- Outside handle of a submersible's hatch latch. A rescuer in the water must be able to open it, by hand or with a bar.
- Datum: the knob's foot, which turns on a plastic washer of 44 mm outside diameter.
- A 22.2 mm stainless rod enters from below and ends 36 mm up. It has an 8 mm cross hole 12 mm up, for a spring pin 40 mm long.
- Torque: 20 N m, through a quarter turn.
- At 365 m the sea pushes the rod inward with 1.4 kN, and the knob has to hold it.
- A sloping window's rim stands beside it, up to about 29 mm above the datum. It is 63 mm from the axis at the datum and 71 mm at its top.
- Two aerials rise beside it, aft to port, and a bar in the knob sweeps toward them as the latch is undone. The nearer is 139 mm from the axis at the datum and leans outward by 25 mm in every 100 mm of height.
- Seawater and knocks from boats. One a year.

A hand needs diameter. At 110 mm the 20 N m takes about 180 N on each side, which is too much for a bare hand: the rim is smooth, and even at a friction of 0.4 it would have to be squeezed with 450 N. So I add a 45 mm boss on top with a 10 mm cross hole for a bar. A rescuer can't be counted on to bring one, so I've asked the hatch's designer for a stainless bar 9.5 mm thick and 250 mm long. It is clipped to the hatch, fore and aft, 115 mm to starboard of the knob's axis, and a 500 mm lanyard keeps it from sinking if it is dropped. It isn't left in the knob, where a boat's push of 160 N on its end would undo the latch. Without a bar the hatch can't be opened from outside, so the crew checks before each dive that it is there. With it, 100 N from each hand, 100 mm out from the axis, turns the latch, and its end passes the nearer aerial with about 30 mm to spare. The 110 mm disc stays 15 mm clear of the window's rim.

The neck is 44.45 mm across and 24 mm high, to match the washer. It holds the 40 mm pin below its surface. The sea's 1.4 kN passes from the pin into the neck over 8 x 17.6 mm, which is only 10 MPa. The rod's bore is 22.4 mm and 40 mm deep, so the rod never bottoms.

All the steps are round, so the knob is turned from aluminium bar, with two holes drilled across. Aluminium keeps weight off the top of the hatch and takes black anodising. It will corrode first where it meets the stainless rod, so that joint needs a look at each service. 3 mm chamfers take the sharp edges off the grip.

The part in build123d (millimetres):

```python
"""Latch knob."""

from build123d import *

ROD_BORE = 22.4
BOSS_D = 44.45
CROSS_PIN = 8
KNOB_D, KNOB_H, KNOB_NECK_H, KNOB_CAP_D, KNOB_CAP_H, KNOB_BORE_L = 110, 40, 24, 45, 28, 40
TOMMY_D = 10  # for a bar, to undo the latch from outside
Z = Vector(0, 0, 1)
LOW = (Align.CENTER, Align.CENTER, Align.MIN)


def up(z):
    return Pos(0, 0, z)


def drum(d, z0, z1, mode=Mode.ADD):
    with Locations((0, 0, z0)):
        Cylinder(d / 2, z1 - z0, align=LOW, mode=mode)


def bore(d, z0, z1):
    drum(d, z0, z1, Mode.SUBTRACT)


def pierce(places, d, z0, z1):
    with Locations(*places):
        bore(d, z0, z1)


def cross_hole(z, d=CROSS_PIN):
    pierce([up(z) * Rot(90, 0, 0)], d, -KNOB_D, KNOB_D)


def lead_in(part, size, *rims):
    """Chamfers the round edges given as (diameter, height)."""
    circles = part.edges().filter_by(GeomType.CIRCLE)
    chamfer([e for e in circles for d, z in rims if abs(2 * e.radius - d) < 1e-3 and (e.arc_center - Z * z).length < 1e-3], size)


TOMMY_AT = KNOB_NECK_H + KNOB_H + KNOB_CAP_H / 2

top = KNOB_NECK_H + KNOB_H
with BuildPart() as knob:
    drum(BOSS_D, 0, KNOB_NECK_H)
    drum(KNOB_D, KNOB_NECK_H, top)
    drum(KNOB_CAP_D, top, top + KNOB_CAP_H)
    bore(ROD_BORE, 0, KNOB_BORE_L)
    lead_in(knob, 3, (KNOB_D, KNOB_NECK_H), (KNOB_D, top), (KNOB_CAP_D, top + KNOB_CAP_H))
    lead_in(knob, 0.5, (ROD_BORE, 0))
    cross_hole(KNOB_NECK_H / 2)
    cross_hole(TOMMY_AT, TOMMY_D)

result = knob.part
```
